- Keeps room air out of a desiccator cabinet when its door is shut. There is no pressure difference.
- It sits on the rear face of the door frame, 304 mm wide and 520 mm high, and seals on the cabinet's flat front.
- The gap between the two faces is 3 mm nominal, and 2.3 to 4 mm with tolerances and frame twist.
- Along the handle side a magnetic strip starts 7 mm in from the door's outer edge. The two corners on that side are rounded to 14 mm.
- Closing force: only the magnets, 25 N acting 294 mm from the hinge pin. The pin lies 3 mm outside the door's other edge. Nobody fastens the door.
- Conditions: -20 to +70 °C, with the door shut for weeks.
- Presses take 600 mm; 3,000 a year.

The magnets give 25 N x 0.294 m = 7.35 N·m about the hinge. The gasket is 1.62 m long at a mean lever of 155 mm, so it must push back with less than 7.35 / (1.62 x 0.155) = 29 N/m. A strip squeezed through its thickness is too stiff for that, so I bend a thin lip instead.

The lip is about 0.8 mm thick and leans inwards from the outer edge. It stands 4.5 mm high when free, so it bends by 1.5 mm in the nominal gap and still by 0.5 mm in the widest. Pressed flat on its 0.8 mm foot it measures 1.6 mm, but its solid root, 1.7 mm in from the outer edge, stands 0.8 + 1.7 x 3.7 / 5.1 = 2.0 mm. That fits the narrowest gap of 2.3 mm, with 0.3 mm left for the glue and the moulding tolerance. On a 1.4 mm foot, with the root 2 mm in, it would stand 1.4 + 2 x 3.1 / 5.1 = 2.6 mm: 0.3 mm too high, and able to hold the door off there. I estimate the lip's push at 4 N at the handle, to be tested.

The foot is 7 mm wide, up to the magnetic strip, and is glued down.

Soft EPDM, 40 Shore A, stays flexible in the cold. Compression moulding makes the gasket as one ring, with no joint to leak.

The model, in build123d:

```python
"""Door gasket. An endless V seal of 40 Shore A, drawn free. Its lip bends by a third of its height, with about 4 N at the handle."""

from build123d import *

WIDTH = 304
HEIGHT = 520
DOOR_GAP = 3
CORNER_R = 14
GASKET_W = 7
GASKET_FOOT, GASKET_T, GASKET_ROOT, GASKET_TIP, GASKET_BEND = 0.8, 0.8, 1.7, 5.5, 1.5  # the gasket's section; its solid root clears the narrowest gap, 2.3
SIDE = WIDTH / 2

foot, t, crest = GASKET_FOOT, GASKET_T, DOOR_GAP + GASKET_BEND
with BuildPart() as gasket:
    with BuildSketch(mode=Mode.PRIVATE) as outline:
        RectangleRounded(WIDTH, HEIGHT, CORNER_R)
    with BuildSketch(Plane.XZ):
        with Locations((-SIDE, 0)):
            Polygon((0, 0), (GASKET_W, 0), (GASKET_W, foot), (GASKET_ROOT, foot), (GASKET_ROOT, foot + t / 3),
                    (GASKET_TIP, crest - t), (GASKET_TIP - t / 2, crest), (0, foot), align=None)
    sweep(path=outline.sketch.face().outer_wire())

result = gasket.part
```
